The probe head of a pipe robot is kept off the wall by three free wheels on sprung arms, in bores of 176 to 193 mm. With the arm fully out, the wheel's centre stands 80 mm from the head's axis, and the wheel must then reach past the largest bore. The arm's solid end lies 18 mm from that centre, and the bearings on each side leave 9.8 mm between them. The axle has a 5.97 mm stem and a flange 16 mm across and 2 mm thick, with its inner face 2.4 mm from the wheel's mid-plane and three M2 countersunk screws, 6 mm long, at 5.2 mm radius. The wheel rolls along damp, gritty pipe and is dragged sideways when the head rolls. If it catches on a step it takes 39 N. Nine are needed each year.

Reach and room bracket the diameter: at 80 mm out, a 193 mm bore needs a radius above 16.5 mm, and the arm's end allows less than 18. A 35 mm wheel reaches 97.5 mm and clears the arm by 0.5 mm.

Acetal suits a wheel that must both roll and slide sideways; a rubber tread would grip and resist the head's roll. At nine a year it is turned from bar. The 8 mm width fits between the bearings, and 3 mm rounding on each edge leaves a 2 mm flat that does not dig in when the wheel is dragged across.

A 16.2 mm recess, 1.6 mm deep, seats the axle's flange, and a 6 mm bore centres its stem. Three M2 threads run through the web, and each screw has 4 mm of engagement in the plastic. One face has a ring of eight shallow pockets.

CAD program (CadQuery, mm):

```python
"""Guide wheel."""

from math import cos, radians, sin
import cadquery as cq

THIRDS = (0, 120, 240)
GUIDE_D, GUIDE_W, GUIDE_ROUND, GUIDE_BORE = 35, 8, 3, 6
DIMPLES, DIMPLE_R, DIMPLE_D, DIMPLE_DEEP = 8, 11.5, 4.5, 2
GUIDE_FLANGE_D, GUIDE_FLANGE, GUIDE_SCREWS_R = 16, (2.4, 4.4), 5.2
GUIDE_SCREWS = [(GUIDE_SCREWS_R * cos(radians(a)), GUIDE_SCREWS_R * sin(radians(a))) for a in THIRDS]

wheel = (
    cq.Workplane("XY")
    .circle(GUIDE_D / 2)
    .extrude(GUIDE_W / 2, both=True)
    .edges("%CIRCLE")
    .fillet(GUIDE_ROUND)
    .faces(">Z")
    .workplane(origin=(0, 0, 0))
    .cboreHole(GUIDE_BORE, GUIDE_FLANGE_D + 0.2, GUIDE_W / 2 - GUIDE_FLANGE[0])
    .faces(">Z")
    .workplane(origin=(0, 0, 0))
    .polarArray(DIMPLE_R, 0, 360, DIMPLES)
    .hole(DIMPLE_D, DIMPLE_DEEP)
    .faces(">Z")
    .workplane(origin=(0, 0, 0))
    .pushPoints(GUIDE_SCREWS)
    .hole(2)
)

result = wheel
```
